Design the rotating lid of a drone's outrunner motor, which carries the propeller and cools the windings. Heights are from the upper end of the steel magnet ring (107 mm bore, 111 mm outside). The ring's magnets end at -7 mm. The coils reach -3 mm, out to a radius of 48 mm. The upper bearing's inner ring faces it at -7 mm. A 15 mm shaft runs through, with a 21 mm head seated at +16 mm. The propeller's plate also sits at +16 mm, on four M5 screws in a 34 by 21 mm pattern. Under that plate, M6 bolt ends with nuts hang down 11 mm, at 48 mm radius on two opposite sides. Full load is 300 N of lift and 19 N m, at up to 2,500 rpm, in spray. 40,000 a year.

Fan, lid and hub posts in one piece call for die casting, and 40,000 a year pays for the die. A380 fills the thin vanes.

The spigot is turned to 107.08 mm for a press fit in the ring and goes 6 mm in, which stops 1 mm above the magnets. The shaft bore is 14.96 mm over 23 mm of length, and is cut in the same chucking so that ring and shaft run true. The four posts are then faced square to the bore, as their tops set the propeller's plane. At 20 mm radius, 19 N m puts about 240 N on each screw.

The 3 mm deck clears the coils by 3 mm. Twelve holes on a 34 mm radius let air up through the windings, and radial vanes throw it outward. There is room for twelve vanes, but I leave out the two under the bolt ends. The fan rim is turned to 122 mm. Paint keeps the spray off, and the finished rotor is balanced.

The model, in build123d:

```python
"""Motor bell. The rotor's lid. Its vanes fling air outward and draw it up through the windings; two are left out under the blade bolts. z points up to the propeller, and the magnet ring's upper end lies at z = 92 (BELL_Z)."""

from math import radians, tan
from build123d import *

DRAFT = 1  # degrees, on castings and mouldings
PITCH = {3: 0.5, 4: 0.7, 5: 0.8, 6: 1, 8: 1.25}  # ISO 261 coarse
SIDES = (1, -1)
STATOR_Z = 52
STATOR_H = 33
STATOR_TOP = STATOR_Z + STATOR_H
RING_D = 111
RING_BORE = 107
BELL_Z = 92
BELL_TOP = 108
BELL_SPIGOT_D, BELL_SPIGOT_Z, BELL_BORE, BELL_RIM, FAN_D, FAN_VANES = 107.08, 86, 14.96, 5, 122, 12
STOCK = 0.5
HUB_BOLTS = (17, 10.5)


def paired(spots):
    return [(side * x, y) for x, y in spots for side in SIDES]


def corners(x, y):
    return paired([(x, y), (x, -y)])


def point(place, x=0, y=0, z=0):
    return [round(v, 4) for v in (place * Pos(x, y, z)).position]


def way(place, x=0, y=0, z=0):
    return [round(v, 6) for v in ((place * Pos(x, y, z)).position - place.position).normalized()]


def level(spots, z, turn=Rot()):
    return [Pos(x, y, z) * turn for x, y in spots]


def plan(points, radius=0):
    with BuildSketch(mode=Mode.PRIVATE) as sketch:
        Polygon(*points, align=None)
        if radius:
            fillet(sketch.vertices(), radius)
    return sketch.sketch


def oblong(x0, x1, y0, y1, radius=0):
    return plan([(x0, y0), (x1, y0), (x1, y1), (x0, y1)], radius)


def prism(sketch, z0, z1, draft=DRAFT, edge=0):
    """The sketch at z0, narrowing by its draft to z1, where its edge may be rounded."""
    with BuildPart(mode=Mode.PRIVATE) as body:
        extrude(sketch, abs(z1 - z0), taper=draft)
        if edge:
            fillet(body.faces().sort_by(Axis.Z)[-1].edges(), edge)
    return Pos(0, 0, z0) * (body.part if z1 > z0 else body.part.mirror(Plane.XY))


def cones(spots, d, z0, z1, draft=DRAFT, on=Pos()):
    """Round pins, d across at z0 and narrowing to z1; a negative draft widens them."""
    height, planes = abs(z1 - z0), [Plane((x, y, z0), (3, 1, 0), (0, 0, z1 - z0)) for x, y in spots]
    if draft:
        return [on * Solid.make_cone(d / 2, d / 2 - height * tan(radians(draft)), height, plane) for plane in planes]
    return [on * Solid.make_cylinder(d / 2, height, plane) for plane in planes]


def boss(spots, d, z0, z1, draft=DRAFT, on=Pos()):
    add(cones(spots, d, z0, z1, draft, on))


def core(spots, d, z0, z1, draft=DRAFT, on=Pos()):
    add(cones(spots, d, z0, z1, draft, on), mode=Mode.SUBTRACT)


def lathed(profile):
    """A solid of revolution about z through points of diameter and z."""
    return Solid.revolve((Plane.XZ * plan([(d / 2, z) for d, z in profile])).face(), 360, Axis.Z)


def turned(profile, on=Pos(), mode=Mode.ADD):
    add(on * lathed(profile), mode=mode)


def bore(d, z0, z1, lead=0.5, on=Pos()):
    """A machined bore from its mouth at z0, with a lead-in."""
    into = 1 if z1 > z0 else -1
    turned([(0, z0), (d + 2 * lead, z0), (d, z0 + into * lead), (d, z1), (0, z1)], on, Mode.SUBTRACT)


def drilled(place, d, depth, skip=0, **more):
    """A hole down the place's z, from skip under its origin."""
    return dict(at=point(place, z=-skip), along=way(place, z=-1), d=d, depth=depth, **more)


def tapped(place, size, depth, skip=0, **fine):
    pitch = fine.get("pitch") or PITCH[size]
    return drilled(place, round(size - pitch, 1), depth + 2 * pitch, skip, tap=size, tap_depth=depth, **fine)


def drill(holes):
    for hole in holes:
        d, depth = hole.get("ream", hole["d"]), hole["depth"]
        thread = [(hole["tap"], 0), (hole["tap"], hole["tap_depth"]), (d, hole["tap_depth"])] if "tap" in hole else [(d, 0)]
        yield Plane(hole["at"], z_dir=hole["along"]).location * lathed([(0, 0), *thread, (d, depth), (0, depth + 0.3 * d)])


def holes(listed):
    add(list(drill(listed)), mode=Mode.SUBTRACT)


AXIS = [(0, 0)]


def spots_of(places):
    return [(place.position.X, place.position.Y) for place in places]


BELL_HOLES = [tapped(place, 5, 18) for place in level(corners(*HUB_BOLTS), BELL_TOP)]
cast = False

# With ring, magnets and shaft it is balanced in two planes to ISO 21940 G6.3; the dabs of epoxy putty are left out
deck, top = BELL_Z + 3, BELL_TOP + STOCK
with BuildPart() as bell:
    boss(AXIS, FAN_D + 2 * STOCK, BELL_Z, BELL_Z + BELL_RIM, 2)
    core(AXIS, FAN_D - 7, BELL_Z + BELL_RIM, deck, 10)
    boss(AXIS, RING_BORE + 3 * STOCK, BELL_Z, BELL_SPIGOT_Z, 2)
    core(AXIS, RING_BORE - 5, BELL_SPIGOT_Z, BELL_Z, 3)
    boss(AXIS, 25, deck, top, 2)
    boss(AXIS, 20.4, BELL_Z, STATOR_TOP - STOCK, 2)
    boss(corners(*HUB_BOLTS), 10.5, deck, top, 2)
    vane = prism(oblong(11, FAN_D / 2 - 1, -1.5, 1.5), deck, BELL_TOP - 2, 2).split(Plane((12, 0, BELL_TOP - 2.5), z_dir=(1, 0, 7)), Keep.BOTTOM)
    with Locations([Rot(0, 0, 360 * n / FAN_VANES) for n in range(FAN_VANES) if 2 * n % FAN_VANES]):
        add(vane)
    core(spots_of(PolarLocations(34, FAN_VANES, 180 / FAN_VANES)), 9, deck, BELL_Z, 5)
    core(corners(*HUB_BOLTS), 3.9, top, deck)
    core(AXIS, BELL_BORE - STOCK, top, STATOR_TOP - STOCK, 1.5)
    if not cast:
        turned([(BELL_SPIGOT_D, BELL_Z), (FAN_D, BELL_Z), (FAN_D, BELL_TOP), (FAN_D + 2, BELL_TOP), (FAN_D + 2, STATOR_TOP - 1), (0, STATOR_TOP - 1),
                (0, STATOR_TOP), (BELL_SPIGOT_D - 3, STATOR_TOP), (BELL_SPIGOT_D, BELL_SPIGOT_Z + 0.5)], mode=Mode.SUBTRACT)
        core(AXIS, RING_D, BELL_TOP, top, 0)
        bore(BELL_BORE, STATOR_TOP, BELL_TOP, 0.3)
        holes(BELL_HOLES)

result = bell.part
```
